A van's lower right side needs a cover from the doorway forward to the nose, between 205 and 400 mm above the road. Measured forward from the doorway's middle, it starts at the door arch's leaning edge, about 1,710 mm at the bottom and 1,640 mm at the top, and runs to the nose corner at about 3,650 mm; the side it continues is an arc of 65 m radius in plan and 12 m in section, with a painted side panel joining above and the nose cover at the front. It is bonded to foam tape on an upright frame tube at 1,790 mm that stands 2 mm behind it, carries five trim ribs, a bracket for the valance below at 3,110 mm and, welded to its rear edge, the thin aluminium plate that lines the doorway, and an open door leaf slides behind it as far as 2,320 mm, so nothing there may reach more than 15 mm inward; it meets stones, spray and salt, and 200 are needed a year.

A single thin sheet is the answer, since the door leaf leaves no room for ribs behind it. I press it from 2 mm aluminium 5052-H32, which stands up to salt and is light enough to hang on tape.

At the front the panel doesn't stop at the corner. It turns round it with a 20 mm outer radius and ends on the nose face, 46 mm in from the side. The seam to the nose cover then lies on a smooth face instead of on the corner, where stones strike, and the turned edge stiffens the panel's free end.

The rear edge is trimmed to the arch's lean. The upper edge stops 0.18 mm below the side panel for a sealed butt joint. The curvature is slight everywhere but at the corner, so the draw is shallow; the sheet is trimmed after drawing, and painted black once the doorway's plate is welded on.

The model, in FreeCAD:

```python
"""Front skirt right."""

import math
import FreeCAD as App
import Part
from FreeCAD import Vector

HALF_W, PLAN_R = 1085, 65000  # half width at the hip; the sides are one long arc in plan
HIP_Z, HIP_R = 900, 12000  # the side's section
NOSE_TIP, NOSE_LEAN = (4130, 190), 26
ROOF_ARCS = [(20000, 2), (4700, 15.3), (1710, 34.4), (4230, 11.5), (42600, 5.8)]  # centre line, nose to tail: radius, turn
CROWNS = [(26, 1420), (50, 1680), (82, 2280)]  # radius across the body, by the slope of the centre line
SKIRT_Z = 205
SKIN_Z = 400
SKIN = 2
BUTT = 0.18
EDGE_R, RIM = 20, 46  # the side skin turns over into a rim on the nose face: outer radius, and how far in from the side it ends
ARCH_Y, ARCH_FOOT, ARCH_LEAN, ARCH_DRAFT = 1065, 1652, 21.3, 35  # the arch's chamfer is a cone, given at ARCH_Y
FAR = 5000


def sin(a):
    return math.sin(math.radians(a))


def cos(a):
    return math.cos(math.radians(a))


def tan(a):
    return math.tan(math.radians(a))


def polar(centre, r, a):
    return centre[0] + r * cos(a), centre[1] + r * sin(a)


def solve(f, lo, hi):
    """Where f changes sign between lo and hi."""
    for _ in range(50):
        mid = (lo + hi) / 2
        lo, hi = (mid, hi) if (f(mid) > 0) == (f(lo) > 0) else (lo, mid)
    return lo


def flank(z, inset=0, x=0):
    """Half width of the body at height z, below the belt, and station x, inset under the paint."""
    y = HALF_W - HIP_R + math.sqrt((HIP_R - inset) ** 2 - (z - HIP_Z) ** 2)
    return HALF_W - PLAN_R + math.sqrt((y + PLAN_R - HALF_W) ** 2 - x * x)


def spine(s):
    """The roof's centre line, s along it from the skirt's tip: x, z, slope of its normal, radius across."""
    at, a = NOSE_TIP, NOSE_LEAN
    for k, (r, turn) in enumerate(ROOF_ARCS):
        step = math.degrees(s / r) if k == len(ROOF_ARCS) - 1 else min(math.degrees(s / r), turn)
        at, a, s = polar(polar(at, -r, a), r, a + step), a + step, s - r * math.radians(step)
        if abs(s) < 1e-6:
            break
    (a0, r0), (a1, r1) = CROWNS[:2] if a < CROWNS[1][0] else CROWNS[1:]
    return *at, a, 1 / (1 / r0 + (1 / r1 - 1 / r0) * min(max((a - a0) / (a1 - a0), 0), 1))


def roof(s, y=0, inset=0):
    """x and z of the roof and nose surface, s along the centre line and y beside it."""
    x, z, a, crown = spine(s)
    return polar((x, z), math.sqrt((crown - inset) ** 2 - y * y) - crown, a)


def arch(z, y=ARCH_Y):
    """Half width of the door arch on its straight legs, at the depth y."""
    return ARCH_FOOT - (z - SKIN_Z) * tan(ARCH_LEAN) - (ARCH_Y - y) * tan(ARCH_DRAFT) / cos(ARCH_LEAN)


def crown_section(x, z, a, crown, inset, half=1120, depth=900):
    """The arc across roof or nose, closed toward the inside."""
    def at(y, out):
        return Vector(x + out * cos(a), y, z + out * sin(a))

    drop = crown - math.sqrt((crown - inset) ** 2 - half**2)
    arc = Part.Arc(at(-half, -drop), at(0, -inset), at(half, -drop)).toShape()
    back = Part.makePolygon([at(half, -drop), at(half, -depth), at(-half, -depth), at(-half, -drop)])
    return Part.Wire([arc] + back.Edges)


def side_body(inset):
    """What lies inside the left side, ahead of the middle and around the skirt's height."""
    low, high, inner = 100 - inset, 600 + inset, 500 - inset
    start, middle, end = [Vector(0, flank(z, inset), z) for z in (low, 350, high)]
    arc = Part.Arc(start, middle, end).toShape()
    back = Part.makePolygon([end, Vector(0, inner, high), Vector(0, inner, low), start])
    section = Part.Face(Part.Wire([arc] + back.Edges))
    return section.revolve(Vector(0, HALF_W - PLAN_R, 0), Vector(0, 0, -1), 4)


def roof_body(inset):
    """All that lies under nose and roof, filled in behind the nose."""
    stations = range(-300, 9000, 250)
    skin = Part.makeLoft([crown_section(*spine(s), inset) for s in stations], True, False, False, 8)
    core = [roof(s, 0, 780) for s in (-50, 450, 950, 1450)]
    outline = core + [(-500, core[-1][1]), (-500, -500), (core[0][0], -500), core[0]]
    face = Part.Face(Part.makePolygon([Vector(x, -1110, z) for x, z in outline]))
    return skin.fuse(face.extrude(Vector(0, 2220, 0)))


def hull(inset):
    """The front left of the body, with the rounded crease."""
    body = roof_body(inset).common(side_body(inset)).Solids[0]
    crease = [
        e for e in body.Edges
        if e.CenterOfMass.y > 800 and e.BoundBox.XLength > 20 and e.BoundBox.ZLength > 20
    ]
    return body.makeFillet(EDGE_R - inset, crease)


def inside_rim():
    """All that lies inside the left rim's edge, which is trimmed in plan."""
    def edge(s):
        y = solve(lambda y: flank(roof(s, y)[1], RIM, roof(s, y)[0]) - y, 700, HALF_W)
        return Vector(roof(s, y)[0], y, 0)

    points = [edge(s) for s in range(0, 1501, 150)]
    curve = Part.BSplineCurve()
    curve.interpolate(points)
    back = Part.makePolygon([
        points[-1],
        Vector(points[-1].x, 0, 0),
        Vector(FAR, 0, 0),
        Vector(FAR, points[0].y, 0),
        points[0],
    ])
    return Part.Face(Part.Wire([curve.toShape()] + back.Edges)).extrude(Vector(0, 0, 1000))


SKIRT = (SKIRT_Z, SKIN_Z - BUTT)


def skirt_window():
    """The skirt's outline in side view, from the door arch forward; the arch is trimmed straight across."""
    def foot(z):
        x = solve(lambda x: arch(z, flank(z, SKIN + 1, x)) - x, 1000, 2000)
        return Vector(x, 500, z)

    low, high = SKIRT
    points = [foot(low + (high - low) * k / 8) for k in range(9)]
    curve = Part.BSplineCurve()
    curve.interpolate(points)
    back = Part.makePolygon([points[-1], Vector(FAR, 500, high), Vector(FAR, 500, low), points[0]])
    return Part.Face(Part.Wire([curve.toShape()] + back.Edges)).extrude(Vector(0, 700, 0))


def make_front_skirt_left():
    shell = hull(0).cut(hull(SKIN))
    return shell.cut(inside_rim()).common(skirt_window())


shape = make_front_skirt_left()

result = shape.mirror(Vector(0, 0, 0), Vector(0, 1, 0))
Part.show(result)
```
